- This piece carries a removable hatch in the back of a drone and makes the joint rainproof.
- Datum: the middle of the opening, which is 148 mm long, 140 mm wide, with 12 mm corner radii.
- Skin and hatch are both 1.5 mm thick and must lie flush. The hatch is 0.5 mm smaller all round.
- The skin is curved: 70 mm off the centre line it lies about 9 mm lower than in the middle.
- Four M3 screws hold the hatch, 52 mm to each side and 66.5 mm fore and aft. They are undone often.
- Foam tape, 3 mm wide and 1.5 mm thick, lies 0.8 mm inside the opening's edge and seals at about 1 mm.
- Needed: 40 a year.

A frame that follows a curved skin, with a groove and four bosses at different angles, suits sintered PA12: it needs no tool for 40 pieces.

The frame is a band 16 mm wide and 3 mm thick. Half of it is bonded under the skin; the other half supports the hatch at the same level, which keeps the two flush to about 0.1 mm. A groove 3.2 mm wide and 0.9 mm deep seats the foam tape, so the tape is squeezed to 0.9 mm when the hatch is down on the band, close to the 1 mm at which it seals.

The screws stand 7.5 mm inside the opening, right at the band's inner edge, so the band widens into a round pad at each. Under each pad is a 9 mm boss with a 4 mm blind hole, square to the skin at that spot. It takes a melted-in M3 insert, because threads cut in nylon would wear with frequent opening.

The part in build123d (millimetres):

```python
"""Turret ledge. The origin is at the drone's nose: x runs to the left, y aft and z up. The middle of the opening lies at x = 0, y = 626, z = 116."""

import math
from bisect import bisect
from functools import cache
from build123d import *

SHELL = 1.5
RIM, GLUE = 0.08, 0.12  # half the bond line between two skins; bond line under a skin
HULL = [(0, 0), (10, 25), (60, 60), (120, 83), (200, 102), (300, 117), (420, 127), (560, 133), (720, 136), (900, 136), (1050, 132),
        (1220, 122), (1400, 106), (1580, 85), (1720, 66), (1830, 53), (1950, 44), (2080, 39), (2210, 36)]  # station, half width
NOSE_Y, BOOM_END = HULL[1][0], HULL[-1][0]
POD = (10, 420, 1200, 1750)  # the round nose fills out to the pod between the first two stations, and is round again at the last
BACK, BELLY, SQUARENESS, LEAN = -0.14, 0.27, 0.6, 0.035  # the pod's height and depth over its half width, its fullness and draft
STATIONS = [NOSE_Y, 14, 20, 28, 40, 56, 78, 106, 140, 185, 240, 300, *range(370, 2200, 70), BOOM_END]
LEDGE = 8
LEDGE_T = 3
LEDGE_FLOOR = 20
HATCH_R = 12
GASKET_T, GASKET_SQUEEZE, GASKET_IN = 1.5, 0.5, (0.8, 3.8)  # foam tape, and how far inside an opening's edge it lies
TURRET_HATCH = (552, 700, 140, 140)
HATCH_BOSS = 9
SCREW_IN = 7.5
ADD, CUT, KEEP = Mode.ADD, Mode.SUBTRACT, Mode.INTERSECT
Z = Vector(0, 0, 1)
SIDES = (1, -1)  # left and right, or upper and lower


def facing(at, way, across=None):
    """A place whose z points along way."""
    return Plane(origin=at, x_dir=across, z_dir=way).location


def rod(d, at, way, length, mode=ADD):
    add(Solid.make_cylinder(d / 2, length, Plane(origin=at, z_dir=way)), mode=mode)


def bore(d, at, way, length):
    rod(d, at, way, length, CUT)


def closed(*runs):
    """Runs of edges, joined end to end by straight lines where they leave a gap."""
    edges = []
    for run, after in zip(runs, runs[1:] + runs[:1]):
        edges += run
        if (run[-1] @ 1 - after[0] @ 0).length > 1e-4:
            edges.append(Edge.make_line(run[-1] @ 1, after[0] @ 0))
    return Wire(edges)


def backward(run):
    return [edge.reversed() for edge in run[::-1]]


def sheet(wire):
    """A face in the sketch plane that looks up."""
    face = Face(wire)
    return face if face.normal_at().Z > 0 else -face


@cache
def layer(curve, stations, side, outer, inner):
    """What lies between two depths on one side of a surface."""
    return Solid.make_loft([closed(curve(s, side, outer), backward(curve(s, side, inner))) for s in stations])


@cache
def hull_bends():
    """Second derivatives of the batten through the squares of the half widths."""
    ys, values = [y for y, _ in HULL], [w * w for _, w in HULL]
    factors, bends = [0], [0]
    for i in range(1, len(ys) - 1):
        before, after = ys[i] - ys[i - 1], ys[i + 1] - ys[i]
        pivot = 2 * (before + after) - before * factors[-1]
        factors.append(after / pivot)
        bends.append((6 * ((values[i + 1] - values[i]) / after - (values[i] - values[i - 1]) / before) - before * bends[-1]) / pivot)
    bends.append(0)
    for i in range(len(ys) - 2, 0, -1):
        bends[i] -= factors[i] * bends[i + 1]
    return bends


def half_width(y):
    k = min(max(bisect([s for s, _ in HULL], y) - 1, 0), len(HULL) - 2)
    (y0, w0), (y1, w1), bends = HULL[k], HULL[k + 1], hull_bends()
    t = (y - y0) / (y1 - y0)
    return math.sqrt((1 - t) * w0 ** 2 + t * w1 ** 2 + (((1 - t) ** 3 - (1 - t)) * bends[k] + (t ** 3 - t) * bends[k + 1]) * (y1 - y0) ** 2 / 6)


def hull_point(y, turn, side, depth=0):
    """On the upper (1) or lower (-1) shell at station y; turn runs from the left seam (0) to the right one (pi)."""
    def surface(y, turn):
        rise, fall = (min(max((y - a) / (b - a), 0), 1) for a, b in (POD[:2], POD[2:]))
        pod = rise * rise * (3 - 2 * rise) * (1 - fall * fall * (3 - 2 * fall))
        w, n, c, s = half_width(y), 2 + SQUARENESS * pod, math.cos(turn), math.sin(turn)
        r = (abs(c) ** n + abs(s) ** n) ** (-1 / n)
        z = w * (1 + pod * (BACK if side > 0 else BELLY)) * r * s
        return Vector((w - LEAN * pod * z) * r * c, y, side * z)
    point = surface(y, turn)
    if not depth:
        return point
    along = surface(y, turn + 1e-4) - surface(y, turn - 1e-4)
    outward = Vector(along.Z, 0, -along.X).normalized() * side
    slope = (surface(y + 0.05, turn) - surface(y - 0.05, turn)).dot(outward) * 10
    return point - outward * depth * math.hypot(1, slope)


def solve(test, low, high):
    """Where test changes from true to false."""
    for _ in range(24):
        middle = (low + high) / 2
        low, high = (middle, high) if test(middle) else (low, middle)
    return low


def hull_at(x, y, side, depth=0):
    return hull_point(y, solve(lambda t: hull_point(y, t, side, depth).X > x, 0, math.pi), side, depth)


@cache
def on_hull(x, y, side):
    """A place on the shell, its z pointing out and its x aft."""
    aft, across = hull_at(x, y + 1, side) - hull_at(x, y - 1, side), hull_at(x + 1, y, side) - hull_at(x - 1, y, side)
    return facing(hull_at(x, y, side), across.cross(aft) * side, aft)


def hull(y, side, depth, rim=RIM):
    points = [hull_point(y, k * math.pi / 16, side, depth) for k in range(17)]
    for k in (0, -1):
        points[k] = Vector(points[k].X, y, side * rim)
    ways = [(hull_point(y, t + 1e-3, side, depth) - hull_point(y, t, side, depth)) * (math.pi / 16e-3) for t in (0, math.pi - 1e-3)]
    return [Edge.make_spline(points, ways, parameters=list(range(17)), scale=False)]


def stations_round(y0, y1):
    first, last = bisect(STATIONS, y0), bisect(STATIONS, y1)
    return tuple(STATIONS[max(first - 3, 0):last + 3])


def hull_layer(side, outer, inner, y0=NOSE_Y, y1=BOOM_END):
    return layer(hull, stations_round(y0, y1), side, outer, inner)


def point_of(place, along=0):
    return (place * Pos(0, 0, along)).position


def way_of(place):
    return point_of(place, 1) - place.position


UNDER_SHELL = SHELL + GLUE


def opening(hatch, grow=0, r=HATCH_R):
    """The outline of a hatch, seen from above."""
    y0, y1, w0, w1 = hatch
    y0, y1, x0, x1 = y0 - grow, y1 + grow, w0 / 2 + grow, w1 / 2 + grow
    face = sheet(Wire.make_polygon([(-x0, y0), (x0, y0), (x1, y1), (-x1, y1)]))
    return face.fillet_2d(r + grow, face.vertices())


def hatch_screws(hatch):
    y0, y1, w0, w1 = hatch
    spots = [(w0 / 2 - 18, y0 + SCREW_IN), (w1 / 2 - 18, y1 - SCREW_IN)] + [((w0 + w1) / 4 - SCREW_IN, (y0 + y1) / 2)] * (y1 - y0 > 200)
    return [on_hull(side * x, y, 1) for x, y in spots for side in SIDES]


def gasket_strip(hatch, grow=0):
    outer, inner = GASKET_IN
    strip = opening(hatch, grow - outer) - opening(hatch, -grow - inner)
    return hull_layer(1, SHELL - GASKET_SQUEEZE, SHELL - GASKET_SQUEEZE + GASKET_T + grow / 4, *hatch[:2]) & Solid.extrude(strip, Z * 200)


def ledge_ring(hatch, screws=()):
    """With a pad at each screw."""
    with BuildSketch(mode=Mode.PRIVATE) as outline:
        add(opening(hatch, LEDGE) - opening(hatch, -LEDGE))
        for place in screws:
            with Locations(tuple(point_of(place, -UNDER_SHELL))[:2]):
                Circle(HATCH_BOSS / 2 + 1)
    add(hull_layer(1, UNDER_SHELL, UNDER_SHELL + LEDGE_T, *hatch[:2]))
    add(Solid.extrude(Pos(0, 0, LEDGE_FLOOR) * outline.face(), Z * 200), mode=KEEP)


hatch = TURRET_HATCH

with BuildPart() as part:
    ledge_ring(hatch, hatch_screws(hatch))
    add(gasket_strip(hatch, 0.1), mode=CUT)
    for place in hatch_screws(hatch):
        rod(HATCH_BOSS, point_of(place, -3), -way_of(place), 6.2)
        bore(4, place.position, -way_of(place), 8)

result = part.part
```
